When a water-jet vacuum pump stops, tank water tries to climb the air line into someone's flask. An upright check valve in each line prevents it; this is its upper half. Datum, in mm: the joint with the lower half, z up. The lower half has a collar 17 across under the joint, an M12x1 male thread 6 high with a 12x1.5 O-ring at its root, and a 6 wide nose that ends at z 10. A rubber plug lies on the nose: a disc 7.6 across and 2.5 thick, with four legs that span 9.5 and reach 3.5 above and below it. Air lifts it; it must rise 2, stay upright and never block the way out. A 5 bore hose leaves at the top. The inside sees ethanol vapour and full vacuum, or 1.1 bar if a jet blocks. Each pump has two: 10,000 a year.

The plug has to rise 2 mm and stop with the outlet open. At rest its legs reach z = 16 mm, so the chamber's roof is at 18 mm. The legs meet that roof while the disc stays 3.5 mm below it, and air passes between them. The chamber is 10 mm wide, about 0.25 mm clear of the legs on each side, so they keep the plug upright without binding. The outlet above is about 3 mm wide and ends in a barb with two 6 mm crests for the 5 mm hose. At the joint, an M12x1 thread takes the lower half, and a recess 1.2 mm deep squeezes the 1.5 mm O-ring by 20%. The body is 19 mm across there, which leaves 1.7 mm of wall round the ring. It is injection moulded in PP, which stands water and ethanol vapour. All inside widths open toward the joint, so the core unscrews that way.

CAD program (CadQuery, mm):

```python
"""Check valve body, drawn upside down: the joint is at z = 0 and the outlet points to -z, so heights above the joint are negative here."""

import cadquery as cq

RING_SEAT = (1.8, 1.2)
CHECK_D, CHECK_THREAD, CHECK_BORE, CHECK_L, CHECK_SPIGOT, CHECK_NOSE = 19, 12, 10, 21, 6, 4
PLUG_T = 2.5
PLUG_L = 9.5
PLUG_LIFT = 2
SMALL_BARB = (5, 6, 11)
SMALL_BORE = 3
BARB_L = SMALL_BARB[2]


def turned(points):
    """A round body from its outline (radius, z), closed along the axis."""
    return (
        cq.Workplane("XZ")
        .polyline([(0, points[0][1]), *points, (0, points[-1][1])])
        .close()
        .revolve(360, (0, 0), (0, 1))
    )


def barb(z, way=1, size=SMALL_BARB):
    """Outline of a hose barb with two crests, from its root at z to its tip."""
    hose, crest, length = size
    root = 1.03 * hose
    return [(d / 2, z + way * f * length) for d, f in ((root, 0), (root, 0.25), (crest, 0.37), (root, 0.6), (crest, 0.72), (hose, 1))]


def socket(z, way, d, length, seat=RING_SEAT):
    """Outline of a female thread, from its mouth at z, where the O-ring lies."""
    wide, deep = seat
    return [(d / 2 + wide, z), (d / 2 + wide, z + way * deep), (d / 2, z + way * deep), (d / 2, z + way * (length + 1))]


PLUG_Z = CHECK_SPIGOT + CHECK_NOSE + PLUG_T / 2
CHECK_FLOOR = PLUG_Z + PLUG_L / 2 + PLUG_LIFT
CHECK_ROOM = [
    *socket(0, -1, CHECK_THREAD, CHECK_SPIGOT - 0.5),
    (CHECK_BORE / 2 + 0.12, -CHECK_SPIGOT - 0.5),
    (CHECK_BORE / 2, -CHECK_FLOOR),
    (SMALL_BORE / 2 + 0.15, -CHECK_FLOOR),
    (SMALL_BORE / 2, -CHECK_L - BARB_L),
]

body = turned([
    (CHECK_D / 2, 0),
    (CHECK_D / 2, -CHECK_SPIGOT),
    (CHECK_D / 2 - 1.3, -CHECK_SPIGOT - 3),
    (CHECK_D / 2 - 1.7, -CHECK_FLOOR - 2),
    *barb(-CHECK_L, -1),
])

result = body.cut(turned(CHECK_ROOM))
```
